This piston works in the oil cylinder that helps carry a robot's arm. It runs in a honed steel bore of 60 mm, at up to 0.34 m/s, many times a minute.

Datum is the shoulder of the 36 mm rod. Beyond it the rod has an M24 x 2 thread, 27 mm long, with a 4 mm relief at the shoulder. Oil is on the rod's side only: about 225 bar in a slow stroke, 277 bar in a quick one, 321 bar in a quick one at 55 °C, and 400 bar when the safety disc bursts. On the 1,810 mm² round the rod that is 41, 50, 58 and 72 kN, pulling the piston off the thread. The other side is vented air, and no oil may reach it along the thread.

At the end of the stroke the cylinder's cover is 32.9 mm behind the datum, with a central recess 43 mm across and 14 mm deeper. Use the standard 60 x 49 x 4.2 piston seal. 400 a year.

With a through thread, oil would creep along the rod into the air side, and the joint would need a seal of its own. I make the thread blind: 30 mm of M24 x 2, with at least 4 mm of metal left behind the drill's point. Oil that creeps past the shoulder then fills the hole, so the thread may have to hold the pressure on the bore's whole 2,827 mm²: 113 kN at 400 bar. Over the 21 mm of thread that engage, that is about 80 MPa of shear in the piston, which ductile iron bears.

Ductile iron runs well on honed steel, so the piston guides itself without separate guide rings. It is turned from continuous-cast bar to 59.9 mm, 0.05 mm clear a side, and its 30 mm length is half the bore. The seal's groove, 49 mm at its floor and 4.3 mm wide, lies near the middle, with a guiding land on each side.

A blind piston still has to be tightened. A hexagon, 36 mm across flats and 15 mm high, stands on the back. Its corners measure 41 mm, so it dips into the cover's 43 mm recess and stops about 2 mm short of its floor; the body stops about 3 mm short of the cover.

CAD program (build123d, mm):

```python
"""Piston."""

from dataclasses import dataclass
from build123d import *

PITCH = {3: 0.5, 4: 0.7, 5: 0.8, 6: 1, 8: 1.25, 10: 1.5, 12: 1.75, 16: 2, 20: 2.5, 24: 3}
BARREL = (76, 60)
ROD_THREAD = (24, 2, 27)
PISTON_L = 30
PISTON_HEXAGON = (36, 15)


@dataclass
class Holes:
    """Like holes. Each place lies on the mouth, with z out of the metal. A tapped hole's depth is that of its thread."""

    places: list
    d: float
    depth: float
    kind: str = "drilled"  # drilled, blind, reamed, tapped, tapped through
    fine: float = 0
    beyond: float = 0  # how far the core hole runs on past the thread

    pitch = property(lambda h: h.fine or PITCH[h.d])
    core = property(lambda h: round(h.d - h.pitch + 0.01, 1))
    core_depth = property(lambda h: h.depth + (h.beyond or 3 * h.pitch))


PISTON_HOLE = Holes([Pos()], ROD_THREAD[0], ROD_THREAD[2] + 3, "tapped", ROD_THREAD[1], 4)


def outline(points, plane=Plane.XY, corner=0):
    with BuildSketch(plane) as sketch:
        with BuildLine():
            Polyline(*points, close=True)
        make_face()
        if corner:
            fillet(sketch.vertices(), corner)
    return sketch.sketch


def half_section(points, corner=0, mouths=()):
    """Points (radius, z), to be revolved about z. Corners at the mouths' z stay sharp."""
    with BuildSketch(Plane.XZ) as sketch:
        add(outline(points))
        if corner:
            fillet(sketch.vertices().filter_by(lambda v: v.X > 0 and round(v.Y, 3) not in mouths), corner)
    return sketch.sketch


def ring_section(bore, outside, z0, z1, edge=0):
    a, b = bore / 2, outside / 2
    rim = [(b - edge, z0), (b, z0 + edge), (b, z1 - edge), (b - edge, z1)] if edge else [(b, z0), (b, z1)]
    return half_section([(a, z0), *rim, (a, z1)])


def turned(points, corner=0, mouths=()):
    return Solid.revolve(half_section(points, corner, mouths).face(), 360, Axis.Z)


def cut(*tools):
    add(list(tools), mode=Mode.SUBTRACT)


def drill(*patterns):
    tools = []
    for h in patterns:
        r = h.d / 2
        if h.kind == "tapped":
            end = [(h.core / 2, -h.depth), (h.core / 2, -h.core_depth), (0, -h.core_depth - 0.3 * h.core)]
        else:
            end = [(0, -h.depth - 0.3 * h.d * (h.kind == "blind"))]
        tool = turned([(0, 0), (r, 0), (r, -h.depth), *end])
        tools += [place * tool for place in h.places]
    cut(*tools)


def piston_section():
    """From the face that seats on the rod. Its thread is blind, so that no oil can pass along it."""
    b, (across, high) = (BARREL[1] - 0.1) / 2, PISTON_HEXAGON
    corners, back = 0.57 * across, -PISTON_L - high
    return [(0, 0), (b - 0.5, 0), (b, -0.5), (b, 0.5 - PISTON_L), (b - 0.5, -PISTON_L), (corners, -PISTON_L), (corners, back + 1.5), (across / 2 - 0.5, back), (0, back)]


PISTON_SEAL, PISTON_GROOVE_W = (49, BARREL[1], 4.2), 4.3  # ISO 7425-1: the groove is 4.2 +0.2/0


def spanner_flats(across, z0, z1, count=2):
    with BuildSketch(Plane.XY.offset(z0)) as sketch:
        with PolarLocations(across, count):
            Rectangle(across, across)
    return [Solid.extrude(face, (0, 0, z1 - z0)) for face in sketch.sketch.faces()]


across, high = PISTON_HEXAGON
with BuildPart() as part:
    revolve(half_section(piston_section()), Axis.Z)
    revolve(ring_section(*PISTON_SEAL[:2], -PISTON_L / 2, PISTON_GROOVE_W - PISTON_L / 2), Axis.Z, mode=Mode.SUBTRACT)
    drill(PISTON_HOLE)
    cut(*spanner_flats(across, -PISTON_L - high, -PISTON_L, 6))

result = part.part
```
